Turned by a worm gear motor with 36 N m, this part moves the wedge under a press brake's die table by 40 mm against about 20 kN, and must hold it there with the motor off. From the outer face of the thrust plate, inward, come a 20.1 mm hole through the 20 mm plate and a bronze nut Tr20 x 4, 40 mm long, which starts at 30 mm and travels to 70 mm, with 4 mm of overrun. Behind the nut the screw runs into a 22 mm hole in the wedge, which ends at 125 mm when the nut is at its start. Outward come 28 mm of room, 36 mm across, for two thrust bearings 51104 (20 mm bore, 10 mm high), and from 36 to 114 mm the gearbox's hollow shaft, bore 18 mm with a 6 mm keyway; one is needed for each of 150 machines a year.

The wedge must stay put without a brake, so the thread has to lock itself. Tr20 x 4 rises 4 mm on a mean circumference of 56.5, a slope of 0.07, which is less than the friction of greased steel on bronze, about 0.1. At 20 kN its 15.5 mm core carries 20,000 / 189 = 106 N/mm².

The thread runs from 20 to 120 mm, past the nut's furthest end at 114.

Thrust comes both ways. A collar in one piece with the screw, 34 mm across and 8 mm thick, therefore sits between the two bearings. At its root it shears with 20,000 / (π x 20 x 8) = 40 N/mm².

The drive end is 17.98 mm thick, with a keyway 6 x 40 mm. It stops 0.5 mm inside the hollow shaft's end, so a washer and an M6 screw in the tip can draw that shaft against the shoulder. The shoulder is turned square at 36 mm, since on a 45 degree bevel 1 mm long the edge of the shaft's bore would ride up and wedge. Its outer edge is broken by only 0.2 mm, which leaves a seat 0.8 mm wide outside the 18 mm bore. C45 is turned from both ends, and the keyway is milled.

The part in CadQuery (millimetres):

```python
"""Crowning screw. Along z from the thrust plate's outer face, toward the wedge."""

import cadquery as cq

LENGTH = 3100  # bend length
CROWN_D = 20
CROWN_TIP = -1450
CROWN_PLATE_X, CROWN_GEAR_X = -LENGTH / 2 - 20, -1645
CROWN_SHAFT_SCREW = (6, 16)  # diameter, length
CROWN_STUB, CROWN_KEY = 18, (6, 40, 3.5)  # the key: width, length, depth in the shaft
CROWN_COLLAR, CROWN_THREAD = (-18, -10), (20, CROWN_TIP - CROWN_PLATE_X)
CROWN_SHAFT = (CROWN_GEAR_X - CROWN_PLATE_X - 38.5, CROWN_GEAR_X - CROWN_PLATE_X + 39)

(low, step), tip, gear, (wide, long, deep), r = CROWN_SHAFT, CROWN_THREAD[1], CROWN_GEAR_X - CROWN_PLATE_X, CROWN_KEY, CROWN_D / 2

screw = (
    cq.Workplane("XZ")
    .polyline([
        (0, low), (8.5, low), (8.99, low + 1), (8.99, step), (r - 0.2, step), (r, step + 0.2),  # a square seat for the gearbox's shaft
        (r, CROWN_COLLAR[0]), (17, CROWN_COLLAR[0]), (17, CROWN_COLLAR[1]), (r, CROWN_COLLAR[1]),
        (r, tip - 2.5), (r - 2.5, tip), (0, tip),
    ])
    .close()
    .revolve(360, (0, 0, 0), (0, 1, 0))
)

keyway = (
    cq.Workplane("YZ")
    .workplane(offset=CROWN_STUB / 2 - deep)
    .center(0, gear)
    .slot2D(long, wide, 90)
    .extrude(deep)
)

d, length = CROWN_SHAFT_SCREW
bore = cq.Workplane("XY").workplane(offset=low).circle(d / 2).extrude(length)

result = screw.cut(keyway).cut(bore)
```
